Each brush head hangs from the robot by two upright hook plates. Design the piece that joins such a plate to the head's beam; there are four in a robot, 800 a year.

Datum is the middle of the beam's face, which is 60 high. Two T-slots for M5 nuts run along it, 15 above and 15 below the middle. At the datum the beam has a hole for a 4 mm pin, because the plates' spacing must come out the same on every head.

The hook plate is 5052, 6 thick, and meets your part edge-on, on the vertical centreline, from 27 below to 28 above the datum. A gap in it, 12 each way from the datum, lets cable plugs through.

With a hand leaning on one end of the head, the nearer joint carries up to 19 N m, pulling at the top, and 200 N downward. It is sprayed with water all day.

A T-joint between two 5052 plates is easily welded, so I cut this one from the same alloy by laser and weld the hook plate on above and below its gap. The pin's hole lies in that gap, where it stays within reach. It is reamed to 4 mm.

The foot is 52 × 60 mm, the full height of the beam. Its four screws stand 18 mm to each side, which leaves room between their heads and the hook plate for the weld and the key.

Tipping about the lower edge, 19 N m pulls the upper screws with 19,000 × 45 / (45² + 15²) = 380 N, or 190 each. That bends the plate over 15 mm: 190 × 15 / (30 × 4² / 6) = 36 MPa at 4 mm thick, which the metal bears even where the weld has softened it. Foot and bracket are powder-coated together.

The part in CadQuery (millimetres):

```python
"""Bracket foot."""

import cadquery as cq

CLEAR = {3: 3.4, 4: 4.5, 5: 5.5, 6: 6.6, 8: 8.5, 10: 10.5}  # clearance holes
PROFILE_H = 60
SLOT_AT = 15
FOOT_PIN = (4, 8)  # it sets each bracket's place along the beam
FOOT_W = 52
FOOT_T = 4
FOOT_SCREW = 18

foot = (
    cq.Workplane("XY")
    .box(FOOT_W, PROFILE_H, FOOT_T, centered=(True, True, False))
    .edges("|Z")
    .fillet(4)
    .faces(">Z")
    .workplane(origin=(0, 0, FOOT_T))
    .rarray(2 * FOOT_SCREW, 2 * SLOT_AT, 2, 2)
    .hole(CLEAR[5])
    .faces(">Z")
    .workplane(origin=(0, 0, FOOT_T))
    .hole(FOOT_PIN[0])
)

result = foot
```
